Seven identical members tie the two sides of a small van's welded steel chassis together. Design the one piece that serves all seven places; 7,000 are needed a year.

- Six sit between two main rails, 80 mm high, whose inner faces are 440 mm apart. Their tops must be level with the rails' tops, since the cargo floor's bearers rest there.
- Cable supports lie beneath: nothing may reach more than 42 mm below the rails' tops.
- One of these six lies between the rear springs, which push up outside the rails. A pothole bends it evenly with up to 0.6 kN m.
- The seventh sits lower, between two posts 40 mm wide, also 440 mm apart. Two axle links push it along the van with 1.9 kN each, 58 mm either side of its middle and 32 mm below its underside.
- Road spray and salt; the whole chassis is coated after welding.

The springs' push in a pothole sets the strength, and the 40 mm posts set the width that can be welded all round. I choose 40 × 40 × 2 box tube in S235, sawn square at 440 mm. At 40 mm high it also stays 2 mm inside the limit set by the cable supports.

The section has 3,540 mm³, so 600 N m gives 170 MPa, against a yield of 235. In the seventh place, with the ends taken as free to turn, the links bend it by 1,900 × (220 − 58) = 308 N m, or 87 MPa. The forces act 52 mm below the tube's axis and twist each half with 99 N m. A closed tube takes this well: 99,000 / (2 × 38² × 2) = 17 MPa in shear. Together that is about 92 MPa.

There are no holes, so any piece fits any of the seven places either way round.

The model, in CadQuery:

```python
"""Cross member."""

import cadquery as cq

TUBE = 40
TUBE_WALL = 2
RAIL_Y = 240


def box_section(width, height, wall):
    outer = cq.Sketch().rect(width, height).vertices().fillet(wall + 1)
    inner = cq.Sketch().rect(width - 2 * wall, height - 2 * wall).vertices().fillet(1)
    return outer, inner


def box_tube(length, width=TUBE, height=TUBE, wall=TUBE_WALL):
    """A length of box tube along x, about its middle."""
    outer, inner = box_section(width, height, wall)
    bore = cq.Workplane("YZ").placeSketch(inner).extrude(length / 2, both=True)
    return cq.Workplane("YZ").placeSketch(outer).extrude(length / 2, both=True).cut(bore)


BETWEEN_RAILS = 2 * RAIL_Y - TUBE


def make_cross_member():
    return box_tube(BETWEEN_RAILS)


result = make_cross_member()
```
